The face half of a robot's head shell has to hold a smoked visor in front of a depth camera. Heights count from the top of the neck, which is 44 mm across, and depths from the head's middle plane, where the rear half meets this one. A flat steel bracket, 70 mm wide, stands 22 mm in front of that plane. It has screw holes 28 mm either side of the middle at heights of 26 and 88 mm, and 2.9 mm tapping screws come through them from behind. On the bracket's front sits the camera, 90 × 25 × 25 mm, centred at 58 mm. The visor is bonded in and should be about 84 mm wide and 78 mm high. A loose hat, 148 mm wide inside, drops over the head down to about 66 mm and rests on top. We need 100 a year, and they will be handled roughly.

The difficulty is where to put the screws. The lower pair sits right behind the visor's opening, so there is no wall in front of it to carry posts. Instead, four ribs 9 mm square run sideways from the screws to the shell's side walls. They bear on the bracket's front face, and the rear half clamps it from the other side. At 26 and 88 mm the ribs pass below and above the camera.

Each rib has a 2.3 mm hole for a tapping screw. That holds well in nylon, and the head is seldom opened.

The skin is 2.5 mm thick and smoothly domed, 120 mm wide at most, so the hat slips over it. The opening narrows toward the chin, and its cut edge gives the visor a bonding face as deep as the wall. A 45 mm hole leaves 0.5 mm round the neck.

Ribs and dome come out in one piece when printed in PA12 powder, and 100 a year needs no mould.

The part in FreeCAD (millimetres):

```python
"""Head front. The top of the neck lies at Z = 474, the head's middle plane at Y = 0, and the face looks toward -Y."""

import math
import FreeCAD as App
import Part
from FreeCAD import Vector

COVER_GAP = 0.3
NECK_D = 44
NECK_TOP = 474
HEAD = [(452, 30, -38, 30, 2.5), (478, 44, -54, 46, 2.8), (510, 56, -63, 58, 3), (545, 60, -64, 63, 3), (572, 53, -56, 57, 2.6), (590, 37, -39, 41, 2.3), (599, 22, -23, 25, 2)]
HEAD_WALL = 2.5
FACE_Z, FACE_W, FACE_H = 516, 84, 84
BRACKET_Y = -22
HEAD_SCREWS = [(x, z) for x in (-28, 28) for z in (500, 562)]


def outline(corners, y):
    """A face of straight sides, upright at the given y; a corner is (x, z, radius)."""
    points = [Vector(x, y, z) for x, z, _ in corners]
    arcs = []
    for i, (_, _, radius) in enumerate(corners):
        corner = points[i]
        u = (points[i - 1] - corner).normalize()
        v = (points[(i + 1) % len(points)] - corner).normalize()
        angle = u.getAngle(v) / 2
        setback = radius / math.tan(angle)
        middle = corner + (u + v).normalize() * (radius / math.sin(angle) - radius)
        arcs.append((corner + u * setback, middle, corner + v * setback))
    edges = []
    for arc, following in zip(arcs, arcs[1:] + arcs[:1]):
        edges.append(Part.Arc(*arc).toShape())
        edges.append(Part.LineSegment(arc[2], following[0]).toShape())
    return Part.Face(Part.Wire(edges))


def mirrored(half):
    """The corners of an outline from those on its +X side."""
    return half + [(-c[0], *c[1:]) for c in reversed(half)]


def oval(z, half, front, back, n):
    """A closed curve at height z: an ellipse for n = 2, squarer as n grows."""
    turns = [k * math.pi / 400 for k in range(801)]
    power = lambda v: math.copysign(abs(round(v, 12)) ** (2 / n), v)
    fine = [Vector(half * power(math.sin(t)), (front + back) / 2 + (back - front) / 2 * power(math.cos(t)), z) for t in turns]
    run = [0.0]
    for a, b in zip(fine, fine[1:]):
        run.append(run[-1] + (b - a).Length)
    points = []
    for k in range(32):
        s = run[-1] * k / 32
        i = sum(r <= s for r in run) - 1
        points.append(fine[i] + (fine[i + 1] - fine[i]) * ((s - run[i]) / (run[i + 1] - run[i])))
    curve = Part.BSplineCurve()
    curve.interpolate(Points=points, PeriodicFlag=True, Parameters=[float(k) for k in range(33)])
    return Part.Wire([curve.toShape()])


def even(rows, count=16):
    """Rows at even steps, on curves that pass through the given ones without overshoot."""
    steps = [math.hypot(b[0] - a[0], max(abs(v - u) for u, v in zip(a[1:4], b[1:4]))) for a, b in zip(rows, rows[1:])]
    rates = [[(v - u) / h for u, v in zip(a, b)] for a, b, h in zip(rows, rows[1:], steps)]
    slopes = [rates[0], *([2 * p * q / (p + q) if p * q > 0 else 0 for p, q in zip(a, b)] for a, b in zip(rates, rates[1:])), rates[-1]]
    out = []
    for i in range(count):
        s, k = i * sum(steps) / (count - 1), 0
        while k < len(steps) - 1 and s > steps[k]:
            s, k = s - steps[k], k + 1
        t, h = s / steps[k], steps[k]
        out.append([(1 + 2 * t) * (1 - t) ** 2 * a + t * (1 - t) ** 2 * h * p + t * t * (3 - 2 * t) * b + t * t * (t - 1) * h * q
                    for a, b, p, q in zip(rows[k], rows[k + 1], slopes[k], slopes[k + 1])])
    return out


def sculpted(rows, wall=0.0):
    """A smooth solid along Z through rows of (z, half width, front, back, fullness); with wall, the room inside it."""
    rows, wires = even(rows), []
    for k, (z, *sizes, n) in enumerate(rows):
        a, b = rows[max(k - 1, 0)], rows[min(k + 1, len(rows) - 1)]
        inward = [way * wall * math.hypot(1, (b[i] - a[i]) / (b[0] - a[0])) for i, way in ((1, -1), (2, 1), (3, -1))]
        wires.append(oval(z, *(size + step for size, step in zip(sizes, inward)), n))
    return Part.makeLoft(wires, True, False, False, 8)


def slab(z0, z1, size=600):
    return Part.makeBox(size, size, z1 - z0, Vector(-size / 2, -size / 2, z0))


def head_hull():
    room = sculpted(HEAD, HEAD_WALL).common(slab(HEAD[0][0] + HEAD_WALL, HEAD[-1][0] - HEAD_WALL))
    neck = Part.makeCylinder((NECK_D + 1) / 2, 30, Vector(0, 0, NECK_TOP - 30))
    return sculpted(HEAD).cut(room).cut(neck)


def face_outline():
    half, top, chin = FACE_W / 2, FACE_Z + FACE_H / 2, FACE_Z - FACE_H / 2
    return outline(mirrored([(half - 22, chin, 16), (half, FACE_Z, 40), (half, top - 6, 12)]), -30)


inside = sculpted(HEAD, HEAD_WALL / 2)
ribs = []
for x, z in HEAD_SCREWS:
    rib = Part.makeBox(49, 9, 9, Vector(x + math.copysign(20, x) - 24.5, BRACKET_Y - 9, z - 4.5))
    ribs.append(rib.common(inside))

front = Part.makeBox(600, 600, 600, Vector(-300, -600 - COVER_GAP / 2, 300))
shell = head_hull().common(front)
shell = shell.cut(face_outline().extrude(Vector(0, -60, 0)))
shell = shell.multiFuse(ribs).removeSplitter()
for x, z in HEAD_SCREWS:
    shell = shell.cut(Part.makeCylinder(2.3 / 2, 9, Vector(x, BRACKET_Y, z), Vector(0, -1, 0)))

result = shell
Part.show(result)
```
